- Presses the steel ring frame of a taped wafer onto a saw's turning table, and swings up 70° so that the frame can be lifted straight off.
- Datum: the axis of the 6 mm shaft that turns it; x toward the table's centre, z up.
- Shaft: its last 4 mm have a flat, 2.5 mm above the axis. The actuator's body ends 1 mm before this length; screw heads start 1.2 mm beyond it.
- Frame: edge at x = 20, top face at z = 9.6.
- Actuator flange below: x = 16 to 20, z = −5 to 7.
- Saw blades pass overhead, down to z = 14.
- Torque: 0.3 N m on the shaft, shared by two fingers; one must bear it all.
- Wet with deionised water and silicon slurry.
- 1,600 a year: eight on each of 200 saws.

The finger has to reach over the frame yet stay under the blades, which leaves 4.4 mm of height. I make the tongue 3.4 mm high, from z = 9.6 to 13, so the blades clear it by 1 mm. It reaches to x = 29 and so covers 9 mm of the frame.

It is laser-cut from 4 mm stainless 304, as wide as the shaft's flat is long. If one finger takes all the torque, its tip presses with 0.3 / 0.029 = 10.3 N. At the tongue's root, 13.8 mm back, that gives 143 N mm on 7.7 mm³, or 19 MPa, which is low for this steel.

The hole is drilled and broached to a D. The flat sets the angle and carries the torque. At 5.96 mm it is a press fit on the shaft, so there is no screw to work loose in the slurry. At least 3 mm of metal surrounds it.

The underside slopes back to clear the flange. Swung up 70°, the whole finger is about 13 mm outside the frame's edge.

The model, in CadQuery:

```python
"""Clamp finger. Here x points away from the table's centre, so the tongue reaches to x = -29."""

import cadquery as cq

CLAMP_PIVOT = (210, 916)
CLAMP_SEAT_Z = 924
FINGER_SEAT = 5.96
RING_T = 1.5
TAPE_T = 0.1

grip = CLAMP_SEAT_Z + TAPE_T + RING_T - CLAMP_PIVOT[1]

# corners (x, z) or (x, z, radius)
corners = [(6, -6, 5), (6, grip + 3.4, 5), (-29, grip + 3.4, 2), (-29, grip), (-14, grip, 2), (-6, -6, 4)]
finger = cq.Workplane("XZ").polyline([c[:2] for c in corners]).close().extrude(2, both=True)
for c in corners:
    if len(c) > 2:
        finger = finger.edges(cq.selectors.NearestToPointSelector((c[0], 0, c[1]))).fillet(c[2])

flatted = (
    cq.Workplane("XZ")
    .circle(FINGER_SEAT / 2)
    .extrude(2, both=True)
    .cut(cq.Workplane("XZ").center(0, 3.5).rect(6, 2).extrude(2, both=True))
)

result = finger.cut(flatted)
```
